A frame with vacuum pads hangs from a hoist and carries stone slabs. This member closes each end of the frame and holds two of the pads.

- It joins two long members, 50.8 mm wide and 101.6 mm deep, with centre lines 1,099.2 mm apart and ends cut at 45 degrees.
- A spine of the same section is welded to the middle of its inner face.
- Each pad hangs on a saddle that straddles the member: 52 mm wide inside, 102.6 mm high inside, 50.8 mm long. It is clamped from above, normally 380 mm from the middle, and must slide to suit narrower slabs.
- A pad pulls down with up to 2.25 kN if a slab sticks.
- Every kilogram is lifted with the slab.
- Wet surroundings; 60 a year.

The saddles have to slide, so the top, bottom and sides must be straight and free of fittings. A hollow section of 50.8 x 101.6 mm leaves the saddle 1.2 mm of play in width and 1 mm in height, and it meets the long members in full mitres. The outer side is 1,150 mm long, the inner 1,048 mm. No open end is left to collect water.

Since this piece is lifted with every slab, the wall is only 4 mm. The worst case is a stuck slab: 2.25 kN at 380 mm from the spine bends the tube with 855 N m. On edge it has a section modulus of 28 cm³, so the stress is 31 MPa even without help from the corners.

A 6 mm hole in the middle of the underside vents the tube during welding and stays clear of the pads' normal places. S235 tube is sawn and drilled in a jig.

The part in build123d (millimetres):

```python
"""End bar."""

from collections import namedtuple
from build123d import *

UP = (0, 0, 1)
DOWN = (0, 0, -1)
SIDES = (1, -1)
HANGING = (Align.CENTER, Align.CENTER, Align.MAX)
Holes = namedtuple("Holes", "kind d points depth along thread pitch sink", defaults=(DOWN, None, None, None))
G14 = 13.16
G38 = 16.66
GLAND_THREAD = 25
TAP_DRILLS = {3: 2.5, 4: 3.3, 5: 4.2, 6: 5, 8: 6.8, 10: 8.5, 14: 12, 16: 14, 20: 17.5, G14: 11.8, G38: 15.5, GLAND_THREAD: 23.5}
VENT = 6  # lets the air out of a closed tube while it is welded
FRAME_W = 1150
BAR_W = 50.8
BAR_H = 101.6
BAR_WALL = 4
LONG_Y = (FRAME_W - BAR_W) / 2
BAR_VENT = [Holes("drill", VENT, [(0, 0, -BAR_H / 2)], BAR_WALL, UP)]


def drill(*sets):
    """Cuts sets of Holes into the part that is being built."""
    for h in sets:
        with Locations(*[Plane(p, z_dir=-Vector(h.along)) for p in h.points]):
            if h.thread:
                Cylinder(TAP_DRILLS[h.d] / 2, h.depth, align=HANGING, mode=Mode.SUBTRACT)
            Cylinder(h.d / 2, h.thread or h.depth, align=HANGING, mode=Mode.SUBTRACT)
            if h.sink:
                Cone(h.d / 2, h.sink / 2, (h.sink - h.d) / 2, align=HANGING, mode=Mode.SUBTRACT)


def hollow_section(plane, w, h, wall):
    """Cold-formed tube: the outer corners have a radius of two walls."""
    with BuildSketch(plane) as sketch:
        RectangleRounded(w, h, 2 * wall)
        RectangleRounded(w - 2 * wall, h - 2 * wall, wall, mode=Mode.SUBTRACT)
    return sketch.sketch


w = BAR_W
h = BAR_H
wall = BAR_WALL
length = 2 * LONG_Y
holes = BAR_VENT
mitred = True

with BuildPart() as tube:
    extrude(hollow_section(Plane.YZ, w, h, wall), amount=length / 2 + w * mitred, both=True)
    for way in SIDES if mitred else ():
        split(bisect_by=Plane((way * length / 2, 0, 0), z_dir=(-way, 1, 0)))
    drill(*holes)

result = tube.part
```
